A lobby robot's chest ends in a V-shaped opening under its head, and this part fills it and holds a camera. Heights are from the floor, other positions from the neck's axis. The V's sides lean 37° from upright and would meet at 1,255 mm without their 24 mm corner radius, and the chest's top is at 1,360 mm; behind, the opening reaches down to 1,332 mm. The chest is cut 0.3 mm outside these lines, which leaves a seam. Two pillars with M5 threads end at 1,338 mm, one 45 mm left and 50 mm ahead, the other 45 mm right and 64 mm behind. The 29 mm barrel camera looks forward at 1,304 mm. A 56 mm flange, fitted earlier, turns on the neck's axis. The helmet above comes down to 1,367 mm, turns by 60° each way and nods by 15° about an axis at 1,425 mm, pressing with about 40 N on anything caught. Sixty a year are needed.

The outside has to continue the chest's curves, the top has to avoid a moving helmet, and a camera seat sits in between. Sintered PA12 makes all this in one piece without a tool. The outer wall is 3.1 mm, as it stands 0.6 mm proud of the chest, the dish's floor is 2.5 mm, and the part is painted.

The top is a round dish centred on the neck. Its floor lies at 1,345 mm, 22 mm below the helmet's lowest level, and its curve rises toward 1,368 mm at a radius of 116 mm, though the chest's curves end the part before that, below 1,361 mm. Being round, it suits every turn of the head. The tightest gap, at full nod and turn, is estimated at 5 mm and has to be tested. It is small enough to pinch a finger, which is the price of a closed neck.

A 58 mm hole lets the part go down over the flange with 1 mm all round. The screws bear on 4 mm of material over each pillar, with their heads sunk below the dish. The camera sits in a 29.2 mm bore with a wall round it.

The part in CadQuery (millimetres):

```python
"""Collar. Fills the V of the chest, holds the camera, and is dished to clear the helmet at every nod and turn.
z counts from the floor; the neck's axis stands at x = 0, y = 15; -y is ahead and +x is the robot's left."""

import math
import cadquery as cq

COLUMN_Y = 15  # column, shoulders and neck
NOD_Z = 1425
CLEAR = {3: 3.4, 4: 4.5, 5: 5.5, 6: 6.6, 8: 9, 10: 10.5}
PILLAR_D = 14
FLANGE = (56, 6)
COLLAR_PILLARS, COLLAR_PILLAR_TOP = [(45, -35), (-45, 79)], 1338
DRAFT = 1.5
CHEST_Z, CHEST_W, CHEST_LEAN, CHEST_EDGE, CHEST_TOP = 1163, 160, 3.5, 8, 1360
CHEST_FRONT = [(0, 148, 90, 8), (90, 139, 81, 10), (180, 110, 56, 14)]
CHEST_BACK = [(0, 122, 75, 0), (90, 119, 71, 0), (180, 108, 58, 0)]
COLLAR_TIP, COLLAR_TIP_R, COLLAR_SLOPE, COLLAR_BACK_Z = 1255, 24, 37, 1332
COLLAR_HOLE, COLLAR_WELL = FLANGE[0] + 2, [(0, 1345), (60, 1345), (84, 1352), (116, 1368)]  # radius and height of the dish under the nodding head
LENS_Z = 1304
LENS_D = 29
WALL = 2.5


def sin(a):
    return math.sin(math.radians(a))


def tan(a):
    return math.tan(math.radians(a))


def top(z):
    return cq.Workplane("XY", origin=(0, 0, z))


def ahead(y):
    return cq.Workplane("XZ", origin=(0, -y, 0))


def holes(plane, spots, d, depth):
    """Round cutters that run from a plane into the part."""
    return plane.pushPoints(spots).circle(d / 2).extrude(-depth)


def prism(outline, start, end):
    """An outline seen from the front, run from start to end towards the front."""
    return ahead(start).placeSketch(outline).extrude(end - start)


def rounded(points, corner, radius):
    """A polygon with one of its corners rounded."""
    outline = cq.Face.makeFromWires(cq.Wire.makePolygon([cq.Vector(*p) for p in points], close=True))
    place = cq.Vector(*points[corner])
    vertex = min(outline.Vertices(), key=lambda v: (v.Center() - place).Length)
    return outline.fillet2D(radius, [vertex]).outerWire()


def flank(s, way):
    """The flat side of the chest, seen from outside; s is the sign of x."""
    return cq.Plane(
        origin=(s * CHEST_W, COLUMN_Y, CHEST_Z),
        xDir=(-way * tan(DRAFT), s, 0),
        normal=(s, way * tan(DRAFT), -tan(CHEST_LEAN)),
    )


def chest_skin(way, inset):
    rows = CHEST_BACK if way > 0 else CHEST_FRONT
    low, past, roof, sections = CHEST_Z - 15, 12, CHEST_TOP - inset, []
    for x, reach, radius, fall in [(-r[0], *r[1:]) for r in rows[:0:-1]] + rows:
        face = reach - inset * math.hypot(1, 2 * (rows[0][1] - reach) / x if x else 0)
        points = [
            (-past, low),
            (face - fall, low),
            (face + fall * radius / (CHEST_TOP - radius - low), roof - face * tan(DRAFT)),
            (-past, roof + past * tan(DRAFT)),
        ]
        section = rounded([(COLUMN_Y + way * v, z) for v, z in points], 2, radius - inset)
        sections.append(section.moved(cq.Plane.named("YZ", (x, 0, 0)).location))
    skin = cq.Workplane(obj=cq.Solid.makeLoft(sections))
    for s in (1, -1):
        skin = skin.cut(cq.Workplane(flank(s, way)).workplane(offset=-inset).rect(1000, 1000).extrude(200))
    return (
        skin.faces("<X or >X")
        .edges()
        .filter(lambda e: e.Center().z > low + 1 and way * (e.Center().y - COLUMN_Y) > 1 - past)
        .fillet(CHEST_EDGE - inset)
    )


def collar_outline(way, grow=0.0):
    """The V of the collar from the front, or its shallow notch from behind."""
    high, tip = CHEST_TOP + 30, COLLAR_TIP - grow / sin(COLLAR_SLOPE)
    wide = (high - tip) * tan(COLLAR_SLOPE)
    if way < 0:
        points = [(0, tip), (wide, high), (-wide, high)]
    else:
        low = COLLAR_BACK_Z - grow
        foot = (low - tip) * tan(COLLAR_SLOPE)
        points = [(-foot, low), (foot, low), (wide, high), (-wide, high)]
    return cq.Sketch().polygon([*points, points[0]]).vertices("<Y").fillet(COLLAR_TIP_R + grow)


def collar_well(down):
    """All that lies above the dish under the head, or above a level so far below it."""
    return (
        cq.Workplane("XZ", origin=(0, COLUMN_Y, -down))
        .polyline([*COLLAR_WELL, (COLLAR_WELL[-1][0], NOD_Z), (0, NOD_Z)])
        .close()
        .revolve(360, (0, 0, 0), (0, 1, 0))
    )


def collar_half(way):
    """The collar ahead of the column or behind it, hollow from below."""
    zone = prism(collar_outline(way), *sorted((-COLUMN_Y, -way * 200)))
    hollow = (
        chest_skin(way, WALL)
        .cut(collar_well(WALL))
        .cut(holes(top(CHEST_TOP), COLLAR_PILLARS, PILLAR_D + 2, CHEST_TOP - COLLAR_PILLAR_TOP))
    )
    if way < 0:
        hollow = hollow.cut(holes(ahead(200), [(0, LENS_Z)], LENS_D + 2 * WALL, 95))
    return chest_skin(way, -0.6).intersect(zone).cut(hollow)


collar = (
    collar_half(-1)
    .union(collar_half(1))
    .cut(collar_well(0).intersect(prism(collar_outline(-1, -WALL), -200, 200)))
    .cut(holes(top(CHEST_TOP), [(0, COLUMN_Y)], COLLAR_HOLE, CHEST_TOP - COLLAR_PILLAR_TOP))
    .cut(holes(top(CHEST_TOP + 2), COLLAR_PILLARS, CLEAR[5], CHEST_TOP + 2 - COLLAR_PILLAR_TOP))
    .cut(holes(top(CHEST_TOP + 2), COLLAR_PILLARS, 10.5, CHEST_TOP - COLLAR_PILLAR_TOP - 2))
    .cut(holes(ahead(200), [(0, LENS_Z)], LENS_D + 0.2, 100))
)

result = collar
```
